A pallet robot's rocker swings on a fixed 20 mm steel pin, and this part must stop the pin from turning or creeping out of its lug. Take the pin's axis as origin and the lug's outer face as z = 0: the pin stands 11 mm proud and has a cross slot from z = 0 to 6.2 whose floor is flat at x = 6, open towards +x, and the 10 mm thick lug has M6 threads at (24, 16) and (24, −16). Up to 6 kN on the pin at a friction of 0.2 gives 1,200 N along it and 12 N m about it; a cover lies 43 mm above the axis and a body panel 37.5 mm outside the lug, the hall is dry, and 400 are needed a year.

A flat plate in the slot does both jobs: its faces hold the pin endways and its edge stops the flat from turning. It is laser-cut from 6 mm S235, which leaves 0.2 mm in the 6.2 slot, and zinc-plated. Hot-rolled sheet of this size may be some 0.25 mm over, so only sheet that measures 6.1 mm or less is used.

The edge stands at x = 6.2, so it reaches 3.8 mm into the pin and has 0.2 mm to the slot's floor. The flat is 16 mm wide, so 12 N m presses on the edge with about 12 / 0.008 = 1,500 N, which two M6 screws hold easily.

The plate is 35.6 × 52 mm with corners of radius 4. Its 6.6 mm holes sit on the lug's threads and leave 10 mm or more of plate around their centres. The part is the same either way up, so it serves both sides of the robot. A plate only 30 mm wide can be fitted wrongly: turned end for end it still screws on, its edge then stands at x = 11.8, 1.8 mm clear of the pin, and nothing holds the pin. So the plate is 35.6 mm wide, out to x = 41.8: the holes are midway, 17.8 mm from each long edge, and either edge fits the slot.

CAD program (CadQuery, mm):

```python
"""Keeper."""

import cadquery as cq

PLATE_T = 6
PIN_D = 20
KEEPER_W, KEEPER_H, KEEPER_BITE, KEEPER_HOLES = 35.6, 52, 4, [(24, -16), (24, 16)]  # the holes are midway, so either edge fits the pin's slot
CLEAR = {3: 3.4, 4: 4.5, 5: 5.5, 6: 6.6, 8: 9, 10: 11}

keeper = (
    cq.Workplane("XY")
    .box(KEEPER_W, KEEPER_H, PLATE_T, centered=(False, True, False))
    .edges("|Z")
    .fillet(4)
    .translate((PIN_D / 2 - KEEPER_BITE + 0.2, 0, 0))
)
holes = cq.Workplane("XY").pushPoints(KEEPER_HOLES).circle(CLEAR[6] / 2).extrude(PLATE_T)

result = keeper.cut(holes)
```
